- Upright of an operator's console, hung on a swivel arm: monitor in front, keyboard tray at its foot. 120 a year.
- Datum: middle of the foot, at the front face; heights count from the foot.
- Front: a track plate 96 wide, from 254 to 580 high, with M5 threads at ±38, height 565, and M6 at ±38, height 298.
- Rear, 25 behind: a swivel block, 252 to 308 high, whose two M6 bolts run through to the track plate's threads.
- Rear: a bar with M5 threads at ±30, height 20. It stops the tray from turning down about its axle, so the tray's load pulls the bar away from the column.
- Tray: a 10 mm cross axle 12 behind the front, height 52; its washers bear on side faces 96 apart.
- Monitor clamp: an M8 stud with a 16 mm hub, worked from behind, moves from 414 to 539; an 8 mm guard screw runs 17 above it.
- Load: about 22 N m from tray and hands.

The neighbours want flat faces on four sides and a way through the inside, so I take a box section, 96 x 25 with 3 mm walls, in 6063. It is sawn to 580, milled, cross-drilled 10.2 for the axle and powder-coated.

The monitor clamp must not squeeze the box. Its stud runs in an 8.4 slot in the front wall, and the hub passes through a 17 slot in the rear, so only the front wall is clamped. The M5 screws follow the same rule: 5.5 in the wall they clamp, 10.5 in the other for head and key. The M6 bolts do cross both walls, but only 7 mm from the side walls, which take the squeeze.

A window 24 x 60 passes through both walls at height 141, between two shallow lines across the front. It is the weakest cross-section of the box under the tray's load: 22,000 / 4,480 mm³ = 5 MPa.

The rear wall is stressed far more where the bar's screws pull on it, 32 below the axle: 22,000 / 32 = 690 N, or about 345 N each, 15 from a side wall. Taken as a strip 40 wide, held at both side walls 90 apart, it bends with 345 x 15 x 75 / 90 = 4,300 N mm on 60 mm³, about 72 MPa. 6063 in temper T6 yields at about 170 MPa, so the wall holds.

The model, in build123d:

```python
"""Column. The knob and the short screws pass through one wall, and clamp the other."""

from build123d import *

CLEAR = {3: 3.4, 4: 4.5, 5: 5.5, 6: 6.6, 8: 9}
COLUMN_W = 96
COLUMN_D = 25
COLUMN_WALL = 3
COLUMN_L = 580
WINDOW, WINDOW_R, WINDOW_Z = (24, 60), 5, 141  # heights on the column count from its foot
SEAM, SEAM_ZS = (2, 0.5), (70, 198)  # across the column's front, below and above the window: wide, deep
COLUMN_R = 4
KNOB_STUD = 8
KNOB_HUB = 16
ACCESS_HOLE = 10.5
TRACK_BOLT_X = 38
TRACK_BOLT_ZS = (298, 565)
MONITOR_Z = 439
MONITOR_LIFT = (-25, 100)
KEEPER_Z = 17
FOLD_Y = 12
FOLD_Z = 52
AXLE_HOLE = 10.2
CROSSBAR_SCREWS = [(-30, -32), (30, -32)]
CUT = Mode.SUBTRACT
CENTRE = [(0, 0)]


def grid(nu, nv, du, dv, at=(0, 0)):
    return [(at[0] + (i - (nu - 1) / 2) * du, at[1] + (k - (nv - 1) / 2) * dv) for i in range(nu) for k in range(nv)]


def repeated(sketch, points):
    return Sketch([sketch.face().moved(Pos(*p)) for p in points])


def discs(d, points=CENTRE):
    with BuildSketch() as sketch:
        Circle(d / 2)
    return repeated(sketch.sketch, points)


def rects(wide, high, points=CENTRE, r=0):
    with BuildSketch() as sketch:
        RectangleRounded(wide, high, r) if r else Rectangle(wide, high)
    return repeated(sketch.sketch, points)


def slots(long, wide, points=CENTRE, turn=0):
    with BuildSketch() as sketch:
        SlotOverall(long, wide, rotation=turn)
    return repeated(sketch.sketch, points)


def prism(sketch, axis, start, end, mode=Mode.ADD):
    """Extrudes along an axis; the sketch is in (y, z), (x, z) or (x, y)."""
    low, high = sorted((start, end))
    plane = {"x": Plane.YZ.offset(low), "y": Plane.XZ.offset(-high), "z": Plane.XY.offset(low)}[axis]
    extrude(plane * sketch, amount=high - low, dir=plane.z_dir, mode=mode)


def holes(d, points, axis, start, end):
    prism(discs(d, points), axis, start, end, CUT)


BLOCK_BOLTS, TRACK_BOLTS = (grid(2, 1, 2 * TRACK_BOLT_X, 0, (0, z)) for z in TRACK_BOLT_ZS)
CROSSBAR_HOLES = [(x, FOLD_Z + z) for x, z in CROSSBAR_SCREWS]


def knob_slot(d=KNOB_STUD):
    """The knob stops on its lower end, the keeper on its upper."""
    low, high = MONITOR_LIFT[0], MONITOR_LIFT[1] + KEEPER_Z
    return slots(high - low + d, d + 0.4, [(0, MONITOR_Z + (low + high) / 2)], 90)


middle, front, rear = [(0, COLUMN_D / 2)], (0, COLUMN_WALL), (COLUMN_D - COLUMN_WALL, COLUMN_D)
with BuildPart() as column:
    prism(rects(COLUMN_W, COLUMN_D, middle, COLUMN_R), "z", 0, COLUMN_L)
    prism(rects(COLUMN_W - 2 * COLUMN_WALL, COLUMN_D - 2 * COLUMN_WALL, middle, COLUMN_R - COLUMN_WALL), "z", 0, COLUMN_L, CUT)
    prism(rects(*WINDOW, [(0, WINDOW_Z)], WINDOW_R), "y", 0, COLUMN_D, CUT)
    prism(rects(COLUMN_W, SEAM[0], [(0, z) for z in SEAM_ZS]), "y", 0, SEAM[1], CUT)
    prism(knob_slot(), "y", *front, CUT)
    prism(knob_slot(KNOB_HUB + 0.6), "y", *rear, CUT)
    holes(CLEAR[6], BLOCK_BOLTS, "y", 0, COLUMN_D)
    holes(AXLE_HOLE, [(FOLD_Y, FOLD_Z)], "x", -COLUMN_W, COLUMN_W)
    for points, clamped, passed in ((TRACK_BOLTS, front, rear), (CROSSBAR_HOLES, rear, front)):
        holes(CLEAR[5], points, "y", *clamped)
        holes(ACCESS_HOLE, points, "y", *passed)

result = column.part
```
